The closed end of a hydraulic cylinder must pass the cylinder's pull to a pivoting eye. Measure from the barrel's end face, outward positive.
- Barrel: 80 mm bore, 118 mm outside, eight M8 threads 17 mm deep on a 102 mm circle.
- Eye: its mouth lies at 27 mm; it has an M35 × 1.5 thread, 29 mm deep, on the barrel's axis. It is turned until it lines up with its pin, then locked by a nut 8 mm thick.
- Pull: 17 to 58 kN, at every stroke of the arm.
- This end holds air, not oil. It must breathe through a bought M10 × 1 filter that faces down.
- Inside, the piston comes to within 11 mm of the end face.
- Nothing may stand outside the barrel's diameter except the filter.
- Yearly need: 300.

The pull changes with every stroke, so I avoid a separate stud and make flange and stud in one piece, turned from 42CrMo4 bar.

The stud is M35 × 1.5. It enters the eye by 26 mm and leaves room for the lock nut. A round-bottomed relief, 32 mm across, ends the thread: 58,000 N / 804 mm² = 72 MPa there, with a swing of 25 MPa either way.

The flange is 118 mm across and 15 mm thick, with eight 9 mm holes. Each M8 screw carries 58 / 8 = 7.3 kN. A spigot of 79.9 × 6 mm centres it in the bore and stays 5 mm short of the piston.

For the air, a 4 mm hole from the inner face meets a 5 mm radial hole, which ends in the filter's M10 × 1 thread in the flange's edge. That avoids a hole through the loaded stud.

CAD program (build123d, mm):

```python
"""Barrel cap. The origin is the centre of the eye, and +Z runs into the barrel: the barrel's end face lies at z = 93, outward is -Z, and -Y is down."""

import math
from collections import namedtuple
from build123d import *

X, Y, Z = Vector(1, 0, 0), Vector(0, 1, 0), Vector(0, 0, 1)
ORIGIN = Vector(0, 0, 0)
PITCH = {3: 0.5, 4: 0.7, 5: 0.8, 6: 1, 8: 1.25, 10: 1.5, 12: 1.75, 16: 2, 20: 2.5, 24: 3}
CLEAR = {3: 3.4, 4: 4.5, 5: 5.5, 6: 6.6, 8: 9, 10: 11, 12: 13.5, 16: 17.5, 24: 26}
LEAD = 0.5  # lead-in chamfer of shafts and bores
LOOSE = 0.1  # play of a loose fit
UNDERCUT = 3  # width of a round-bottomed thread relief
Profile = namedtuple("Profile", "outside inside grooves recesses undercuts", defaults=((), (), (), ()))
Holes = namedtuple("Holes", "name points way d depth kind pitch", defaults=("drill", None))
Seat = namedtuple("Seat", "name centre way d height lead", defaults=(0,))
Scallops = namedtuple("Scallops", "name points way centre width height")
Channel = namedtuple("Channel", "name a b way width height")


def plane(point, way, turn=0):
    """The plane through a point that faces `way`, turned about its normal."""
    across = Y if abs(way.X) > 0.9 else X
    across -= way * across.dot(way)
    return Plane(Vector(point), across.rotate(Axis(ORIGIN, way), turn), way)


def at(point, way=Z, turn=0):
    return plane(point, way, turn).location


def ring(centre, way, circle, count, start=None):
    """Points evenly spaced on a bolt circle; the first lies half a pitch round unless `start` says otherwise."""
    start = 180 / count if start is None else start
    return [plane(centre, way, start + 360 * k / count).from_local_coords((circle / 2, 0)) for k in range(count)]


def steps(start, *runs, side=1, lead=LEAD):
    """A stepped outline from (diameter, up to z) runs, chamfered at each outer corner. side=-1: a bore."""
    points = []
    for k, (d, end) in enumerate(runs):
        rises = k == 0 or side * (d - runs[k - 1][0]) > 3 * lead
        falls = k == len(runs) - 1 or side * (d - runs[k + 1][0]) > 3 * lead
        points += [(d - 2 * side * lead, start), (d, start + lead)] if rises else [(d, start)]
        points += [(d, end - lead), (d - 2 * side * lead, end)] if falls else [(d, end)]
        start = end
    return points


def bolt_ring(centre, way, screws):
    return ring(centre, way, screws[0], screws[1])


BARREL_D = 120
BARREL_BORE = 80
BARREL_FROM = 93
BARREL_SCREWS = (102, 8, 8)
EYE_REACH = 66
EYE_THREAD = 35
STUD = 26
STUD_SHOULDER = 78
STUD_NECK = 32
BARREL_CAP = Profile(steps(EYE_REACH - STUD, (EYE_THREAD, STUD_SHOULDER), (BARREL_D - 2, BARREL_FROM), (BARREL_BORE - LOOSE, BARREL_FROM + 6), lead=1),
                     undercuts=[(STUD_NECK, STUD_SHOULDER - UNDERCUT / 2)])
VENT = Vector(0, 1 - BARREL_D / 2, (STUD_SHOULDER + BARREL_FROM) / 2)
BARREL_CAP_CUTS = [Holes("screws", bolt_ring(Z * STUD_SHOULDER, -Z, BARREL_SCREWS), -Z, CLEAR[8], 17)]
VENT_HOLES = [Holes("breather", [VENT], -Y, 10, 10, "tap", 1), Holes("vent", [VENT], -Y, 5, 28), Holes("vent", [Vector(0, -34, BARREL_FROM + 6)], Z, 4, 13)]


def outline(points):
    """A face through points (x, y), or (x, y, radius) where the corner is rounded."""
    with BuildSketch() as sketch:
        with BuildLine():
            Polyline(*[point[:2] for point in points], close=True)
        make_face()
        for x, y, radius in (point for point in points if len(point) == 3):
            fillet(sketch.vertices().sort_by_distance((x, y, 0))[0], radius)
    face = sketch.sketch.face()
    return face if face.normal_at().Z > 0 else -face


def spun(outside, inside=(), place=Location()):
    """The solid of revolution between two (diameter, z) outlines."""
    inside = list(inside) or [(0, outside[-1][1])]
    if inside[0][0] == 0:
        inside = [(0, outside[0][1]), *inside]
    section = outline([(point[0] / 2, *point[1:]) for point in (*outside, *inside[::-1])])
    return Solid.revolve(Plane.XZ * section, 360, Axis.Z).moved(place)


def turn(profile):
    """Adds a turned body with its grooves to the open part."""
    add(spun(profile.outside, profile.inside))
    for d, start, end in profile.grooves:
        add(spun([(d + 12, start), (d + 12, end)], [(d, start), (d, end)]), mode=Mode.SUBTRACT)
    for d, start, end in profile.recesses:
        add(spun([(d, start), (d, end)]), mode=Mode.SUBTRACT)
    for d, z in profile.undercuts:
        with BuildSketch(Plane.XZ) as relief:
            with Locations((d / 2 + UNDERCUT, z)):
                SlotOverall(2 * UNDERCUT, UNDERCUT)
        add(Solid.revolve(relief.sketch.face(), 360, Axis.Z), mode=Mode.SUBTRACT)


def pilot(holes):
    """Diameter and full depth of the drill that goes before a tap or reamer."""
    if holes.kind == "tap":
        pitch = holes.pitch or PITCH[holes.d]
        return round(holes.d - pitch + 0.001, 1), holes.depth + 2 * pitch
    return (holes.d - (0.2 if holes.d <= 13 else 0.5), holes.depth + 1) if holes.kind == "ream" else (holes.d, holes.depth)


def cutters(cut):
    """The solids that a machined feature takes away."""
    if isinstance(cut, Seat):
        mouth = [(cut.d, cut.height - cut.lead), (cut.d + 2 * cut.lead + 1, cut.height + 0.5)] if cut.lead else [(cut.d, cut.height + 0.5)]
        return [spun([(cut.d, 0), *mouth], place=at(cut.centre, cut.way, 11))]
    if isinstance(cut, Channel):
        with BuildPart() as channel:
            with BuildSketch(Plane((cut.a + cut.b) / 2, cut.b - cut.a, cut.way)):
                SlotCenterToCenter((cut.b - cut.a).length, cut.width)
            extrude(amount=cut.height + 0.5)
        return [channel.part.solid()]
    if isinstance(cut, Scallops):
        with BuildPart() as scallop:
            with BuildSketch():
                with Locations((cut.width, 0)):
                    SlotCenterToCenter(2 * cut.width, cut.width)
            extrude(amount=cut.height)
        return [scallop.part.solid().moved(Plane(point, point - cut.centre, cut.way).location) for point in cut.points]
    d, depth = pilot(cut)
    point_depth = 0 if cut.kind == "flat" or d > 25 else d / 2 * math.tan(math.radians(31 if cut.kind == "sink" else 20))
    shank = [(d, -cut.depth), (cut.d, -cut.depth)] if d != cut.d else []
    mouth = [(d / 2, -d / 2), (d + 0.5, 0.5)] if cut.kind == "sink" else [(cut.d / 2, 0.5)]
    section = outline([(0, -depth - point_depth), (d / 2, -depth), *[(a / 2, z) for a, z in shank], *mouth, (0, 0.5)])
    hole = Solid.revolve(Plane.XZ * section, 360, Axis.Z)
    return [hole.moved(at(point, cut.way)) for point in cut.points]


def machine(cuts):
    """Cuts seats, faces and holes in the open part."""
    add([solid for cut in cuts for solid in cutters(cut)], mode=Mode.SUBTRACT, clean=False)


profile = BARREL_CAP
cuts = BARREL_CAP_CUTS + VENT_HOLES

with BuildPart() as piece:
    turn(profile)
    if cuts:
        machine(cuts)

result = piece.part
```
